A pneumatic cylinder closes the moving jaw of a carton gripper. This part passes its pull to the jaw's slide.

Datum: the slide's flat top, and the vertical face that looks toward the cylinder. The rod's M20 × 1.5 stud, 50 mm long, arrives level, 93.7 mm up, and pulls toward the cylinder with 2,720 N; a washer 60 mm across and 4 mm thick and a 10 mm nut sit behind. The stud needs a little sideways play for lining up. The slide is 15.9 mm thick and has two holes for M10, 50 mm apart, 22 mm behind the datum face; screws come from below.

On the back hangs a small cylinder's clevis foot, 64 by 30 mm, held by two M6 screws 48 mm apart, 39.7 mm up. Its pin stands 22 mm off the back, and there the cylinder pushes up or pulls down with up to 480 N. Guide blocks leave 170 mm of width. The squeeze repeats about a million times a year on a moving arm, so keep it light.

The pull acts high above the slide, so the part is a short, stiff post. I saw it from 6061-T6 flat bar, 76.2 mm wide and 31.75 mm thick, to a height of 120 mm. No welding or milling to shape is needed.

At the foot the pull gives 2,720 N × 93.7 mm = 255 N m. The post tips about its front edge, and the small cylinder's upward push, 54 mm behind that edge, adds 480 N × 54 mm = 26 N m. The screws 22 mm behind the edge hold these 281 N m with 6.4 kN each. Their M10 threads go 25 mm deep into the aluminium. With both threads taken out of the section, the bending stress stays below 30 MPa, low enough for a load that comes and goes so often.

The rod's hole is 22 mm, which gives the 20 mm stud 1 mm of play all round. The thickness leaves 18 mm of the stud for washer and nut.

The clevis threads, M6 and 14 mm deep, sit in the back face; its foot ends 9 mm below the big washer.

CAD program (build123d, mm):

```python
"""Rod bracket."""

from build123d import *

UP, DOWN, RIGHT, LEFT, FRONT, BACK = (0, 0, 1), (0, 0, -1), (1, 0, 0), (-1, 0, 0), (0, 1, 0), (0, -1, 0)
BOTH = (-1, 1)
MIDDLE = [(0, 0)]
CUT = Mode.SUBTRACT


def corners(dx, dy, x=0.0, y=0.0):
    return [(x + i * dx / 2, y + j * dy / 2) for i in BOTH for j in BOTH]


def pair(dx, dy, x=0.0, y=0.0):
    return [(x + i * dx / 2, y + i * dy / 2) for i in BOTH]


def row(count, pitch, first):
    return [(0, first + k * pitch) for k in range(count)]


T16 = 15.88
BAR32 = 31.75
BAR51 = 50.8
BAR76 = 76.2
PITCH = {3: 0.5, 4: 0.7, 5: 0.8, 6: 1, 8: 1.25, 10: 1.5, 12: 1.75, 16: 2}
CLEAR = {3: 3.4, 4: 4.5, 5: 5.5, 6: 6.6, 8: 9, 10: 11, 12: 13.5, 16: 17.5, 20: 22}
POST_H = 40
BEAM_TOP = -T16 - POST_H
BEAM_Z = BEAM_TOP - BAR51
JAW_RAIL = dict(w=28, h=26, length=300, holes=row(4, 80, 30), bolt=8, sink=12, high=45, block=(60, 120.4), under=6, bolts=corners(40, 60))
SLIDE_Z = BEAM_Z - JAW_RAIL["high"]
CLEVIS_BOLTS = pair(48, 0)
PIVOT_Z = -112
CYLINDER_Z = -58
ROD_BRACKET_H, ROD_BRACKET_BOLTS = 120, pair(50, 0, 0, 22)


def facing(way, x=0.0, y=0.0, z=0.0):
    """A frame whose z looks that way; on upright faces its y is up."""
    across = {UP: RIGHT, DOWN: RIGHT, BACK: RIGHT, FRONT: LEFT, RIGHT: FRONT, LEFT: BACK}[way]
    return Plane((x, y, z), across, way).location


def block(w, d, z0, z1, at=MIDDLE, face=Location(), mode=Mode.ADD):
    with Locations(*[face * Pos(x, y, (z0 + z1) / 2) for x, y in at]):
        Box(w, d, abs(z1 - z0), mode=mode)


def boss(d, z0, z1, at=MIDDLE, face=Location(), mode=Mode.ADD):
    with Locations(*[face * Pos(x, y, (z0 + z1) / 2) for x, y in at]):
        Cylinder(d / 2, abs(z1 - z0), mode=mode)


def drilled(d, at=MIDDLE, face=Location()):
    with Locations(*[face * Pos(x, y) for x, y in at]):
        Hole(d / 2)


def tapped(size, at, face, depth):
    """Blind threads below a face, with the tap drill three pitches deeper."""
    boss(size, 0, -depth, at, face, CUT)
    boss(round(size - PITCH[size] + 0.01, 1), 0, -depth - 3 * PITCH[size], at, face, CUT)


with BuildPart() as p:
    block(BAR76, BAR32, 0, ROD_BRACKET_H, [(0, BAR32 / 2)])
    drilled(CLEAR[20], face=facing(BACK, z=CYLINDER_Z - SLIDE_Z))
    tapped(10, [(x, -y) for x, y in ROD_BRACKET_BOLTS], facing(DOWN), 25)
    tapped(6, CLEVIS_BOLTS, facing(FRONT, 0, BAR32, PIVOT_Z - SLIDE_Z), 14)

result = p.part
```
